This plate closes the bottom of a clamped electrolyzer stack. Datum: the centre of its top face.

- The stack presses down with 2,394 kN as fitted and 2,620 kN at its proof pressure, spread over a 617 mm square.
- 44 M16 bolts pull up with 45 kN each as fitted, through 50 mm springs underneath. They stand in a square ring at ±321.75, twelve a side at 58.5 pitch.
- Each bolt wears a 20 mm insulating sleeve, tapered to 18 mm at its lower end, which rests 30 mm below the top face while the bolt is slack.
- Six M42 rods at x ±395, y 0 and ±232 pull up with 69 kN each as fitted, through 90 mm springs underneath.
- Two 20 mm guide pins are bonded in 40 mm deep, at (−234, −321.75) and (117, 321.75).
- The stand is held by M16 screws at (±115, ±200), 25 mm into the plate.
- It needs an M10 earth stud and means of lifting, alone and with the stand (450 kg).
- Dry side of the stack; 50 a year.

Bending decides the plate. Across the middle the moment is (207 × 395 + 990 × 242 − 1,197 × 154) kN·mm = 137 kN·m. With 695 × 75 mm of section that makes 210 MPa, or 220 through the nearest bolt holes. At the proof pressure the loads are 9% higher, which makes about 240. That is above the guaranteed yield of annealed 304 or 316L, so I use quenched and tempered 420.

The outline follows the springs underneath: 880 mm across the rods and 695 across the bolts. All holes are milled and drilled on a portal machine. The bolts pass through 17.5 mm holes, opened to 21 mm for the top 30 mm, so that the sleeve has a shoulder to stand on. The rods get 45 mm holes.

The pin seats are 20.05 mm with an H7 tolerance and a flat floor, because every layer is located from them. M16 threads near the corners lift plate and stand together, and M12 threads in the sides lift the plate alone. The earth stud's thread is on the top face, between two rods.

The part in build123d (millimetres):

```python
"""Base plate. The origin is the centre of its underside; the brief's datum, the centre of the top face, is at z = 75."""

import math
from build123d import *

COARSE = {10: 1.5, 12: 1.75, 16: 2, 42: 4.5}
TAP_RUNOUT = 3  # pitches of core hole under a blind thread
TIP_ROOM = 3  # spare depth of a blind hole
DRILL_POINT = 118
FORK_PITCH = 230
STAND_SCREW_D = 16
STAND_SCREW_SPAN = 400
EDGE = 1  # lead-ins and broken edges
PLATE_W, PLATE_D, PLATE_T, PLATE_R = 880, 695, 75, 40
BASE_CHAMFER = 3
EYE_D, EYE_DEPTH, EYE_Y = 16, 30, 318  # eye bolts that lift the bare base with its stand, 450 kg; not for the whole stack
SIDE_EYE_D, SIDE_EYE_DEPTH = 12, 22  # eye bolts that lift one plate
BASE_EYE_Y = 280
EARTH_D = 10
EARTH_DEPTH = 20
BOLTS_A_SIDE, BOLT_PITCH = 12, 58.5
BOLT_RING = (BOLTS_A_SIDE - 1) * BOLT_PITCH / 2
BOLT_HOLE, SLEEVE_HOLE = 17.5, 21
SLEEVE_SEAT = 30  # its shoulder in the base
ROD_X = 395
ROD_PITCH = 232
ROD_HOLE = 45
PIN_SEAT_D, PIN_SEAT_L = 20.05, 40  # with room for the epoxy


def row(count, pitch, about=(0,)):
    """Evenly spaced places about each of the given middles."""
    return [middle + (i - (count - 1) / 2) * pitch for middle in about for i in range(count)]


BOLT_ROW = row(BOLTS_A_SIDE, BOLT_PITCH)
BOLTS = [(x, y) for y in BOLT_ROW for x in BOLT_ROW if BOLT_RING in (abs(x), abs(y))]
RODS = [(side * ROD_X, i * ROD_PITCH) for side in (-1, 1) for i in (-1, 0, 1)]
PINS = [(-4 * BOLT_PITCH, -BOLT_RING), (2 * BOLT_PITCH, BOLT_RING)]  # the layers go on one way only
EYES = [(i * ROD_X, j * EYE_Y) for i in (-1, 1) for j in (-1, 1)]
STAND_SCREWS = [(i * FORK_PITCH / 2, j * STAND_SCREW_SPAN / 2) for i in (-1, 1) for j in (-1, 1)]
EARTH = (-ROD_X, ROD_PITCH / 2)


def side_eyes(width, y):
    """The mouths of a steel plate's four lifting holes, their normals outward."""
    return [Plane((i * width / 2, j * y, PLATE_T / 2), z_dir=(i, 0, 0)) for i in (-1, 1) for j in (-1, 1)]


def on_top(places, z=PLATE_T):
    return [Plane((x, y, z)) for x, y in places]


def underneath(places, z=0):
    return [Plane((x, y, z), z_dir=(0, 0, -1)) for x, y in places]


def tap_drill(d):
    return round(d - COARSE[d], 1)


def point_depth(d, angle):
    return d / 2 / math.tan(math.radians(angle / 2))


def point(d, angle):
    """The cone that a pointed tool leaves, at the current places."""
    Cone(0, d / 2, point_depth(d, angle), align=(Align.CENTER, Align.CENTER, Align.MAX), mode=Mode.SUBTRACT)


def drill(places, d, depth, mouth=0):
    """Blind holes that end in the drill's point, in the part that is being built; mouth is their countersink."""
    with Locations(*places):
        if mouth:
            CounterSinkHole(d / 2, mouth / 2, depth, counter_sink_angle=90)
        else:
            Hole(d / 2, depth)
        with Locations((0, 0, -depth)):
            point(d, DRILL_POINT)


def pierce(places, d):
    """Through holes with a lead-in, in the part that is being built."""
    with Locations(*places):
        CounterSinkHole(d / 2, d / 2 + EDGE, counter_sink_angle=90)


def sink(places, d, depth):
    """Seats with a lead-in and a flat floor, in the part that is being built."""
    with Locations(*places):
        CounterSinkHole(d / 2, d / 2 + EDGE, depth, counter_sink_angle=90)


def tap(places, d, depth):
    """Blind tapped holes with countersunk mouths, in the part that is being built."""
    sink(places, d, depth)
    drill(places, tap_drill(d), depth + TAP_RUNOUT * COARSE[d])


def steel_plate(width, depth, radius, top_chamfer=EDGE):
    with BuildPart() as plate:
        with BuildSketch():
            RectangleRounded(width, depth, radius)
        extrude(amount=PLATE_T)
        chamfer(plate.edges().group_by(Axis.Z)[0], EDGE)
        chamfer(plate.edges().group_by(Axis.Z)[-1], top_chamfer)
    return plate.part


with BuildPart() as base:
    add(steel_plate(PLATE_W, PLATE_D, PLATE_R, BASE_CHAMFER))
    pierce(on_top(BOLTS), BOLT_HOLE)
    sink(on_top(BOLTS), SLEEVE_HOLE, SLEEVE_SEAT)
    pierce(on_top(RODS), ROD_HOLE)
    sink(on_top(PINS), PIN_SEAT_D, PIN_SEAT_L)
    tap(on_top(EYES), EYE_D, EYE_DEPTH)
    tap(on_top([EARTH]), EARTH_D, EARTH_DEPTH + TIP_ROOM)
    tap(side_eyes(PLATE_W, BASE_EYE_Y), SIDE_EYE_D, SIDE_EYE_DEPTH)
    tap(underneath(STAND_SCREWS), STAND_SCREW_D, EYE_DEPTH)

result = base.part
```
